Design the floor of a 267 kg warehouse robot that carries 500 kg. Datum: the robot's middle, x across, y to the rear. The body is 840 x 1,390 mm with bowed ends; the plate's underside runs 40 mm above the floor.

- Casters swivel at (±285, ±430) and sweep a radius of 89 mm through the plate.
- Drive wheels, 200 mm in diameter, stand at x = ±340 to ±400 on an axle at y = 0, 100 mm up. Their 80 mm square motors reach in to x = ±117 and sink 10 mm with the wheel. Between motor and wheel, from x = ±312, the drive is 148 mm across. Cooling air leaves past them.
- Rocker pivots bolt on at x = ±252.25 and ±376.75, y = 230, with M10 screws 24 mm either side and an 8 mm dowel between. Both sides must line up. Each pivot pulls up with as much as 700 N and lengthwise with 640 N.
- Spring rods, M12, pass at (±337, −150).
- Steel walls, 4 mm thick, stand at x = ±100 and y = ±292.
- Charging terminals need a 136 x 76 opening at (0, −450).
- Other parts screw into threads in the plate. M6: battery runners at x = ±77, y = −280, 140 and 560; battery stop at (±20, −378); battery retainer at (±40, 524); charging block at (±70, −510) and (±70, −390); lower skirts at x = ±120 and ±310, 35 mm inside the body's outline at both ends. M4: terminal cover at (±80, −478) and (±80, −422); inertial sensor at (137, −258) and (193, −258); back-up battery at (146, 135) and (234, 135).

We build 200 a year.

The plate ties walls, pivots and casters together, so I make it one piece of 6 mm S235, laser cut and welded to the walls. Slots take 30 mm tabs on the walls, which set them without a large fixture.

The caster wells are 188 mm across, about 5 mm clear of the sweep. Each drive gets a cut that is open to the side, 216 mm wide at the wheel and 116 mm under the motor. With a closed floor, the motor would come within 4 mm of it at full droop, and the air would have no way out.

Welding moves the plate, so holes that must line up can't come from the laser. The pivots' dowel holes are drilled and reamed to 8.1 mm from the bare underside after welding, in one jig for both sides. The M10 screws get 11 mm holes, so the dowels alone set the position. The ends follow the bowed body, 24 mm inside its outline.

The model, in FreeCAD:

```python
"""Belly plate."""

import math
import FreeCAD as App
import Part
from FreeCAD import Vector

HALF_W = 420
HALF_L = 695
SEAM_Y = 485  # where the sides meet the bowed ends
NOSE_R, FLANK, CORNER_R = 400, 15, 135
APEX = HALF_L - SEAM_Y + NOSE_R * (1 / math.cos(math.radians(FLANK)) - 1)  # where the flanks cross, from the seam
LIP_SCREW_IN = 35
LIP_SCREW_X = (-310, -120, 120, 310)
SKIN_T = 2
SKIRT_NOTCH = (25, 16)
WHEEL_GAP = 108
BELLY_T = 6
BELLY_IN = 24
WALL_T = 4
SIDE_T = 5
SIDE_X = HALF_W - SKIN_T - SIDE_T  # inner face of the side frames
BAY_X = 100
BULKHEAD_Y = 292
TAB, TAB_PLAY, BAY_TAB_Y, BULKHEAD_TAB_X = 30, 0.25, (-420, -150, 150, 420), (145, 380)
CASTER_X = 285
CASTER_Y = 430
WELL_D = 188
ARM = 230
ROCKER_X, ROCKER_T, ROCKER_WEB = 312, 50, 18
SPRING_X, SPRING_Y = ROCKER_X + ROCKER_T / 2, 150
ROD_HOLE = 13
GEAR_X = ROCKER_X + ROCKER_WEB
BUSH_FLANGE = (42, 2)
END_PLAY = 0.5
PIN_BODY = 45
BLOCK = (25, 70, 64)
BLOCK_SCREWS = 48
DOWEL = (8, 30)
DOWEL_PLAY = 0.1
THRUST_X = [ROCKER_X - PIN_BODY - END_PLAY / 2, ROCKER_X + ROCKER_T + END_PLAY / 2]  # the faces of the bushes' flanges
BLOCK_X = [x + way * (BUSH_FLANGE[1] + BLOCK[0] / 2) for x, way in zip(THRUST_X, (-1, 1))]
PIVOT_X = sum(BLOCK_X) / 2
BATTERY = (180, 700, 200)
RUNNER_X = 80
RUNNER_Y = 140
RUNNER_HOLES = [(-3, y) for y in (-420, 0, 420)]
RETAINER_SCREW = (40, 174, 44)
STOP_SCREW = (20, 28)
DOCK_AT, DOCK_WINDOW, DOCK_SCREWS = (0, -450), (136, 76), (120, 140)
HOOD_SCREWS = (160, 56)
ON_BELLY = {"Inertial sensor": (165, -258), "Release battery": (190, 135)}


def grid(across, along):
    """The corners of a rectangular hole pattern."""
    return [(x * across / 2, y * along / 2) for x in (-1, 1) for y in (-1, 1)]


UNITS = {
    "Inertial sensor": [(-28, 0), (28, 0)],
    "Release battery": [(-44, 0), (44, 0)],
}


def outline(corners):
    """A plate with a polygon of (x, y) corners; (x, y, radius) is a rounded one."""
    points = [Vector(c[0], c[1], 0) for c in corners]
    stops = []
    for k, (x, y, *radius) in enumerate(corners):
        at = points[k]
        if radius:
            r = radius[0]
            back = (points[k - 1] - at).normalize()
            ahead = (points[(k + 1) % len(points)] - at).normalize()
            half = back.getAngle(ahead) / 2
            reach = r / math.tan(half)
            middle = at + (back + ahead).normalize() * (r / math.sin(half) - r)
            stops.append((at + back * reach, middle, at + ahead * reach))
        else:
            stops.append((at,))
    edges = []
    for before, here in zip(stops[-1:] + stops[:-1], stops):
        edges.append(Part.LineSegment(before[-1], here[0]).toShape())
        if len(here) == 3:
            edges.append(Part.Arc(*here).toShape())
    return Part.Face(Part.Wire(edges)).extrude(Vector(0, 0, BELLY_T))


def span(x0, x1, y0, y1, *radius):
    """A rectangle between two x and two y."""
    return outline([(x, y, *radius) for x, y in ((x0, y0), (x1, y0), (x1, y1), (x0, y1))])


def holes(points, diameter):
    return [Part.makeCylinder(diameter / 2, BELLY_T, Vector(x, y, 0)) for x, y in points]


def windows(points, width, height):
    return [Part.makeBox(width, height, BELLY_T, Vector(x - width / 2, y - height / 2, 0)) for x, y in points]


def plan(inset):
    side = HALF_W - inset
    end = [(x, SEAM_Y + on_flank(x, inset)[1], r - inset) for x, r in ((side, CORNER_R), (0, NOSE_R), (-side, CORNER_R))]
    return outline(end + [(-x, -y, r) for x, y, r in end])


def on_flank(x, inset):
    """The point at x on the straight flank of an end."""
    return x, APEX - abs(x) * math.tan(math.radians(FLANK)) - inset / math.cos(math.radians(FLANK))


def at_both_ends(xs, inset):
    return [(x, end * (SEAM_Y + on_flank(x, inset)[1])) for end in (-1, 1) for x in xs]


PLATE_SCREWS, PLATE_DOWELS = grid(BLOCK_X[1] - BLOCK_X[0], BLOCK_SCREWS), [(x - PIVOT_X, 0) for x in BLOCK_X]
PIVOT_SCREWS, PIVOT_DOWELS = [[(side * (PIVOT_X + x), ARM + y) for x, y in points for side in (1, -1)] for points in (PLATE_SCREWS, PLATE_DOWELS)]
SPRINGS = [(side * SPRING_X, -SPRING_Y) for side in (1, -1)]
RUNNER_SCREWS = [(side * (RUNNER_X + x), RUNNER_Y + y) for side in (1, -1) for x, y in RUNNER_HOLES]
STOP_FEET, RETAINER_FEET = [[(side * x, end * (BATTERY[1] / 2 + y)) for side in (1, -1)] for end, (x, y) in ((-1, STOP_SCREW), (1, RETAINER_SCREW[:2]))]
DOCK_FEET = [(DOCK_AT[0] + y, DOCK_AT[1] + x) for x, y in grid(*DOCK_SCREWS)]

motor_cut = [(BAY_X + 12, 58, 8), (GEAR_X - 30, 58, 8), (GEAR_X - 30, WHEEL_GAP, 8), (HALF_W, WHEEL_GAP)]
side_y = SEAM_Y - SKIRT_NOTCH[0]
plate = plan(BELLY_IN).fuse(span(-SIDE_X, SIDE_X, -side_y, side_y, 6)).removeSplitter()

motor_bay = outline(motor_cut + [(x, -y, *r) for x, y, *r in motor_cut[::-1]])
cuts = [motor_bay.rotated(Vector(0, 0, 0), Vector(0, 0, 1), turn) for turn in (0, 180)]
cuts += holes(grid(2 * CASTER_X, 2 * CASTER_Y), WELL_D)
cuts += windows([(side * BAY_X, y) for side in (1, -1) for y in BAY_TAB_Y], WALL_T + TAB_PLAY, TAB + TAB_PLAY)
cuts += windows([p for x in BULKHEAD_TAB_X for p in grid(2 * x, 2 * BULKHEAD_Y)], TAB + TAB_PLAY, WALL_T + TAB_PLAY)
cuts += holes(PIVOT_SCREWS, 11)
cuts += holes(PIVOT_DOWELS, DOWEL[0] + DOWEL_PLAY)
cuts += holes(SPRINGS, ROD_HOLE)
dock_x, dock_y = [size / 2 for size in DOCK_WINDOW]
cuts.append(span(DOCK_AT[0] - dock_x, DOCK_AT[0] + dock_x, DOCK_AT[1] - dock_y, DOCK_AT[1] + dock_y, 8))
cuts += holes(RUNNER_SCREWS + STOP_FEET + RETAINER_FEET + DOCK_FEET + at_both_ends(LIP_SCREW_X, LIP_SCREW_IN), 6)
cuts += holes([(x + u, y + v) for unit, (x, y) in ON_BELLY.items() for u, v in UNITS[unit]], 4)
cuts += holes([(DOCK_AT[0] + x, DOCK_AT[1] + y) for x, y in grid(*HOOD_SCREWS)], 4)

result = plate.cut(cuts)
Part.show(result)
```
